This part holds a robot's gear motor and guides its wheel shaft. Origin: the gearbox's outer face, on the shaft axis.

- Gearbox: 22.4 mm wide, 11.2 down, 33 up, 18.8 inward. On its face: a pip 4 x 2 mm, 11 up; through-holes of 3 mm at ±8.75, 20.6 up, for ST2.9 x 25 tapping screws. A tab 5 mm wide and 2.8 mm thick, which begins 8 mm inward, sticks 5 mm out below.
- Wheel shaft: collar 11 x 1 mm from 0.3 outward, then an 8.8 mm sleeve to 13.9. The wheel's parts on the shaft begin at 14.1 and load it with 3.7 N at 30. From 26 mm off the axis, the rim and tyre begin at 11.8.
- Chassis: 4.8 mm pins enter 14 inward, from a plane 20 mm ahead at heights 0 and 16, and from one 20 mm behind at height 16. The same part serves left and right, turned round. The pins' lips catch 7.1 mm in. The kit's pins can also enter the outer side, from a plane 2 mm inward, at ±16 and heights -8, 0, 8, 16 and 24.
- The motor's cap stands 35 up. Its tabs reach ±14.4 and are 1.6 thick.
- A cover closes the inner side at 19. Its ST2.2 x 6.5 tapping screws sit at ±16, 14 down and 31 up. Four pegs on it, 5.7 mm across, reach 2 mm in at ±16, 8 down and 24 up. Above the gearbox, a bar 22.4 mm wide reaches 1.8 mm in, from 33.1 to 35 up.

10,000 a year.

The motor goes in from the inner side, so I make an ABS box that opens there. One core then forms the motor's bay and the shaft's bore in line. Slides from front and rear sink the chassis pins' holes into lugs on both sides, with grooves behind for the lips.

The bay clears the gearbox by 0.4 mm on each side at its mouth and, with the draft, by 0.2 mm at its floor, with walls of 1.6 mm. The pip sits in the 2 mm floor and the tab passes through a notch. Behind the gearbox's holes, two bosses 7 mm deep take screws that draw it down.

A nose 12.4 mm across, with a 9.0 mm bore, reaches 13.5 mm out, 0.6 mm short of the wheel's parts on the shaft. It guides the sleeve over 11.9 mm. The wheel's load then puts 3.7 x 28.4 / 11.9 = 8.8 N on the nose's end instead of bending the gearbox's shaft. A step 1.6 mm deep holds the collar in.

Two ears at the top have grooves for the cap's tabs.

Pins in the lugs' outer faces can't carry a beam yet. The kit's beams are 7.4 mm wide, so one at 16 reaches in to 16 - 3.7 = 12.3 mm, but the box, which stands 4 mm out past the lugs, is 13.0 mm to each side there. Outward of the lugs it must narrow to 12.2 mm, which leaves a wall of 0.8 mm beside the last 2 mm of the bay.

The model, in CadQuery:

```python
"""Motor housing, on the 8 mm grid of the kit's pin holes.

The origin is on the shaft axis, 6 mm inward of the gearbox's outer face; z points inward and y down.
"""

import math
import cadquery as cq

BOTH = (-1, 1)
P = 8
GAP = 0.1  # every face stands back so far from the grid
THICK = P - 2 * GAP
HALF = THICK / 2
BORE = 4.9
CBORE = 6.2
CBORE_DEPTH = 0.8
CATCH = THICK - CBORE_DEPTH  # depth of the edge that a pin's lip catches behind
LIP_ROOM, LIP_WELL = 6.0, 5.8  # a groove or a round well behind a hole, for the pin's lip
SLIT_W = 1.0
LEAD_IN = 0.3
DRAFT = 0.55
SLOPE = math.tan(math.radians(DRAFT))
WALL, RIB = 1.6, 1.2
PILOT_D = 1.75
TT_W = 22.4
TT_T = 18.8
TT_BELOW = 11.2
TT_FACE = -6
TT_TAB, TT_PIP, TT_PIP_Z = (5, 2.8, 5), (4, 2), 11  # the gearbox's fixing tab at its lower end, and the locating pip on its outer face
TT_HOLES = [(s * 8.75, 20.6) for s in BOTH]
MOTOR_X, MOTOR_FRONT, MOTOR_BACK, MOTOR_BOTTOM, MOTOR_TOP = 13.2, -8, 13, -13.2, 35
LUG_X, LUG_BOTTOM, LUG_TOP = 2 * P, -17, 38.4
MOTOR_WINDOW = (7, 5)
MOTOR_SCREWS = [(s * LUG_X, z) for s in BOTH for z in (-14, 31)]
TT_PILOT_D = 2.3
TT_BOSS_D = 5.8
TT_BOSS_Z = -13
CAP_W = 24.8
CAP_TAB = (2.0, 1.6)
SLEEVE_D, SLEEVE_PLAY = 8.8, 0.3
JOURNAL_D, JOURNAL_Z, JOURNAL_PLAY = 12.4, -19.5, 0.2  # the housing's nose bears the wheel shaft next to the wheel
SHAFT_COLLAR_D, SHAFT_COLLAR_T = 11, 1.0  # keeps the wheel shaft in its housing


def turned(*profile):
    """A solid of revolution about z from (radius, z) corners."""
    return cq.Workplane("XZ").polyline(profile).close().revolve(360, (0, 0), (0, 1))


def block(x, y, z, r=0, angle=DRAFT):
    """A drafted block; z is (root, tip), and r rounds its upright edges."""
    root, tip = z
    sketch = cq.Sketch().rect(abs(x[1] - x[0]), abs(y[1] - y[0]))
    if r:
        sketch = sketch.vertices().fillet(r)
    solid = cq.Workplane("XY").placeSketch(sketch).extrude(abs(tip - root), taper=angle)
    if tip < root:
        solid = solid.mirror("XY")
    return solid.translate((sum(x) / 2, sum(y) / 2, root))


def slab(x, y, z):
    return block(x, y, z, angle=0)


def post(d, root, tip, angle=DRAFT):
    """A round boss or core pin along z, d across at its root."""
    return turned((0, root), (d / 2, root), (d / 2 - abs(tip - root) * math.tan(math.radians(angle)), tip), (0, tip))


def span(half, middle=0):
    return middle - half, middle + half


def socket(origin, way):
    """A pin hole sunk from one side, mouth at origin and facing the given way; the pin's lip comes out behind it."""
    end, step = -CATCH - 0.2, -CBORE_DEPTH
    hole = turned((0, end), (BORE / 2, end), (BORE / 2 + (step - end) * SLOPE, step), (CBORE / 2, step), (CBORE / 2 + 2 * SLOPE, step + 2), (0, step + 2))
    return cq.Workplane(obj=hole.val().moved(cq.Location(cq.Plane(origin, normal=way))))


COLLAR_SEAT = TT_FACE - SHAFT_COLLAR_T - 2 * SLEEVE_PLAY


def tab_notch():
    return block(span(TT_TAB[0] / 2 + 0.4), (TT_BELOW - 1, 1 - MOTOR_BOTTOM), (MOTOR_BACK, TT_FACE + (TT_T - TT_TAB[1]) / 2 - 0.3))


def motor_side_cuts(s):
    """Two pin holes in a lug's side, and outward of each a groove for the lip of a pin that enters the lug's outer face."""
    lug, groove = s * (LUG_X + HALF), (CATCH - HALF, CATCH - HALF + SLIT_W)
    return [*[socket((lug, -k * P, P), (s, 0, 0)) for k in (0, 2)],
            *[slab((s * (LUG_X - LIP_ROOM / 2), lug + s), span(LIP_ROOM / 2, -k * P), groove) for k in (0, 2)]]


bay_x, bay_z, bore = TT_W / 2 + 0.4, TT_FACE, (SLEEVE_D + JOURNAL_PLAY) / 2
mouth = bore + (COLLAR_SEAT - JOURNAL_Z) * SLOPE

housing = block(span(MOTOR_X), (-MOTOR_TOP, -MOTOR_BOTTOM), (MOTOR_BACK, MOTOR_FRONT), 3)
for s in BOTH:
    housing = (
        housing
        .union(block(span(HALF, s * LUG_X), (-MOTOR_TOP, -LUG_BOTTOM), (MOTOR_BACK, -HALF), HALF - 1))
        .union(block((s * (CAP_W / 2 + 0.2), s * (LUG_X + 0.4)), (-LUG_TOP, 3 - MOTOR_TOP), (MOTOR_BACK, -HALF), 0.6))
    )
housing = (
    housing
    .cut(block(span(bay_x), (-MOTOR_TOP - 5, TT_BELOW + 0.3), (MOTOR_BACK, bay_z), 1))
    .cut(block(span(CAP_W / 2 + CAP_TAB[0] + 0.3), (-MOTOR_TOP - CAP_TAB[1] - 0.3, 0.2 - MOTOR_TOP), (MOTOR_BACK, WALL - HALF)))
    .cut(slab(span(MOTOR_WINDOW[0] / 2), (-MOTOR_TOP - 1, MOTOR_WINDOW[1] - MOTOR_TOP), (MOTOR_FRONT, bay_z)))
    .union(post(SHAFT_COLLAR_D + 2 * SLEEVE_PLAY + 2 * WALL, MOTOR_FRONT, MOTOR_FRONT - SHAFT_COLLAR_T))
    .cut(post(SHAFT_COLLAR_D + 2 * SLEEVE_PLAY, bay_z, COLLAR_SEAT))
    .union(post(JOURNAL_D, MOTOR_FRONT - SHAFT_COLLAR_T, JOURNAL_Z))
    .cut(turned((0, JOURNAL_Z), (bore, JOURNAL_Z), (mouth, COLLAR_SEAT - LEAD_IN), (mouth + LEAD_IN, COLLAR_SEAT), (0, COLLAR_SEAT)))
)

# the gearbox's tab passes the end wall, its pip sits in the floor, and two screws draw it down
housing = housing.cut(tab_notch())
housing = housing.cut(post(TT_PIP[0] + 0.2, bay_z, MOTOR_FRONT).translate((0, -TT_PIP_Z, 0)))
for x, z in TT_HOLES:
    housing = (
        housing
        .union(post(TT_BOSS_D, MOTOR_FRONT, TT_BOSS_Z).translate((x, -z, 0)))
        .cut(post(TT_PILOT_D + 0.05, bay_z, TT_BOSS_Z).translate((x, -z, 0)))
    )

for s in BOTH:
    for k in range(-1, 4):
        housing = housing.cut(socket((s * LUG_X, -k * P, -HALF), (0, 0, -1)))
    for k in (-1, 1, 3):
        housing = housing.cut(post(LIP_WELL + 0.1, MOTOR_BACK, CATCH - HALF).translate((s * LUG_X, -k * P, 0)))
    for tool in motor_side_cuts(s):
        housing = housing.cut(tool)
    for k in (0, 2):
        housing = housing.cut(block((s * (bay_x - 1), s * (LUG_X + HALF - CATCH)), span(LIP_ROOM / 2, -k * P), (MOTOR_BACK, P - LIP_ROOM / 2)))

for x, z in MOTOR_SCREWS:
    housing = (
        housing
        .cut(post(PILOT_D + 0.05, MOTOR_BACK, MOTOR_BACK - 7).translate((x, -z, 0)))
        .cut(post(3.2, -HALF, MOTOR_BACK - 7 - RIB).translate((x, -z, 0)))
    )

result = housing
```
